- Keeps a cable cutter's blade from springing back while the hand opens for the next stroke.
- Datum: blade axis; handles toward −x, heights from the shear plane.
- Turns on a 4 mm pin at (−42.6, 30.9), held at both ends.
- Toothed rim: radius 48.9 mm, gaps 1.1 mm deep every 2.25°, with one at 131.75°. Holding flanks lean 10°, ramps 52°. The blade advances clockwise and pushes back anticlockwise.
- Load: at most 5 kN along the rim, if the whole cutting force springs back.
- Free height: 0 to 7.0, under a head plate that reaches to 10.4.
- A sliding plate at heights 10.5 to 11.7 lifts the pawl through a window round (−38, 37.4), and the pawl must keep that plate on. A spring presses the pawl inward at the same place.
- Mud and oil. 20,000 a year.

The rim pushes back toward the pivot, so the pawl works as a short strut in compression, about 12 mm long. Two teeth are enough. They reach 0.9 mm into the gaps, and 5,000/(2 × 0.9 × 6.8) gives about 410 MPa on the flanks even if the whole cutting force comes back.

The body is 6.8 mm thick and has 0.1 mm free above and below. Its eye is 6.6 mm across round a 4.05 mm bore, which leaves walls of nearly 1.3 mm.

A peg 3 mm in diameter rises to 13.7 mm, through the window and the sliding plate. A groove of 2.3 mm takes a clip over the plate. The peg stands on a 5 mm boss, where the spring's leg lies.

A separate pressed peg would need another bore and another fit, so I mould pawl and peg together by metal injection in 42CrMo4. It is hardened, and the bore is ground afterwards.

CAD program (FreeCAD, mm):

```python
"""Holding pawl."""

import math

import FreeCAD as App
import Part
from FreeCAD import Vector


def polar(r, angle, about=Vector(0, 0, 0)):
    return about + Vector(r * math.cos(math.radians(angle)), r * math.sin(math.radians(angle)), 0)


PAWL_T = 6.8
RUN, PLAY, TOUCH = 0.05, 0.1, 0.02  # between ground faces, between others, and between faces that bear
PLATE_TOP = 10.4
TANG_T = 7
MID = TANG_T / 2  # middle plane of the handles
TIP_R = 48.9
TOOTH_H = 1.1
PITCH = 2.25
FLANK = 10
RAMP = 52
ROOT_R = TIP_R - TOOTH_H
PAWL_R = TIP_R - 0.9
DRIVE_GAP = 161  # direction of the rear gap in which the drive pawl stands
HOLD_GAP = DRIVE_GAP - 13 * PITCH
HOLD_TEETH = 2
HOLD_LAG = 0.1
HOLD_AT, HOLD_D, HOLD_EYE = polar(52.6, 144), 4, 3.3
HOLD_PEG = Vector(-38, 37.4, 0)
PEG_D = 3
PEG_BOSS = 2.5
PEG_ROUND = 0.5
RELEASE_T = 1.21
PEG_CLIP = (2.3, 6, 0.6)  # DIN 6799 2.3: groove, outside, thickness
PEG_TOP, PEG_GROOVE = 13.7, PLATE_TOP + RELEASE_T + 3 * PLAY


def gap(angle, bottom, top):
    """The corners of a gap of the rim between two radii: down its ramp, and up its flank."""
    return [
        polar(r, angle + math.degrees((r - ROOT_R) * math.tan(math.radians(lean)) / r))
        for r, lean in ((top, RAMP), (bottom, RAMP), (bottom, -FLANK), (top, -FLANK))
    ]


def pawl_teeth(rear, count, lag, tips=PAWL_R):
    """Teeth that fill the rim's gaps, drawn lag degrees back up their ramps."""
    teeth = [p for k in range(count) for p in gap(rear - k * PITCH, tips, TIP_R + PLAY)]
    lift = math.radians(lag) * tips / math.tan(math.radians(RAMP)) + TOUCH
    shift = Vector(teeth[-2]).normalize() * lift
    turn = App.Rotation(Vector(0, 0, 1), lag)
    return [turn.multVec(p + shift) for p in teeth]


def pawl(pivot, eye, pin, peg, front, back):
    """Its peg stands through the head plate and the release plate."""
    r = PEG_D / 2
    top = PLAY + PAWL_T
    base = Vector(0, 0, PLAY)
    outline = Part.makePolygon([p + base for p in (pivot, *front, peg, *back, pivot)])
    body = (
        Part.Face(outline).extrude(Vector(0, 0, PAWL_T))
        .fuse(Part.makeCylinder(PEG_BOSS, PAWL_T, peg + base))
        .fuse(Part.makeCylinder(eye, PAWL_T, pivot + base))
        .cut(Part.makeCylinder((pin + RUN) / 2, PAWL_T, pivot + base))
    )

    s = PEG_ROUND * math.sqrt(0.5)
    foot = Part.makePolygon([
        Vector(0, 0, MID),
        Vector(PEG_BOSS - 0.3, 0, MID),
        Vector(PEG_BOSS - 0.3, 0, top),
        Vector(r + PEG_ROUND, 0, top),
    ])
    foot_round = Part.Arc(
        Vector(r + PEG_ROUND, 0, top),
        Vector(r + PEG_ROUND - s, 0, top + PEG_ROUND - s),
        Vector(r, 0, top + PEG_ROUND),
    ).toShape()
    side = Part.makePolygon([
        Vector(r, 0, top + PEG_ROUND),
        *groove(r, PEG_GROOVE, PEG_CLIP),
        Vector(r, 0, PEG_TOP - PEG_ROUND),
    ])
    top_round = Part.Arc(
        Vector(r, 0, PEG_TOP - PEG_ROUND),
        Vector(r - PEG_ROUND + s, 0, PEG_TOP - PEG_ROUND + s),
        Vector(r - PEG_ROUND, 0, PEG_TOP),
    ).toShape()
    end = Part.makePolygon([
        Vector(r - PEG_ROUND, 0, PEG_TOP),
        Vector(0, 0, PEG_TOP),
        Vector(0, 0, MID),
    ])
    profile = Part.Wire([foot, foot_round, side, top_round, end])
    shaft = Part.Face(profile).revolve(Vector(0, 0, 0), Vector(0, 0, 1), 360)
    return body.fuse(shaft.translated(peg)).removeSplitter()


def groove(r, z, clip):
    """The corners of a clip's groove from z upward, in a shaft of radius r."""
    return [
        Vector(r, 0, z),
        Vector(clip[0] / 2, 0, z),
        Vector(clip[0] / 2, 0, z + clip[2] + RUN),
        Vector(r, 0, z + clip[2] + RUN),
    ]


front = [
    polar(HOLD_EYE - PLAY, -35, HOLD_AT),
    *pawl_teeth(HOLD_GAP, HOLD_TEETH, HOLD_LAG),
    polar(PEG_BOSS - PLAY, 70, HOLD_PEG),
]
back = [polar(PEG_BOSS - PLAY, 140, HOLD_PEG), polar(HOLD_EYE - PLAY, 140, HOLD_AT)]

result = pawl(HOLD_AT, HOLD_EYE, HOLD_D, HOLD_PEG, front, back)
Part.show(result)
```
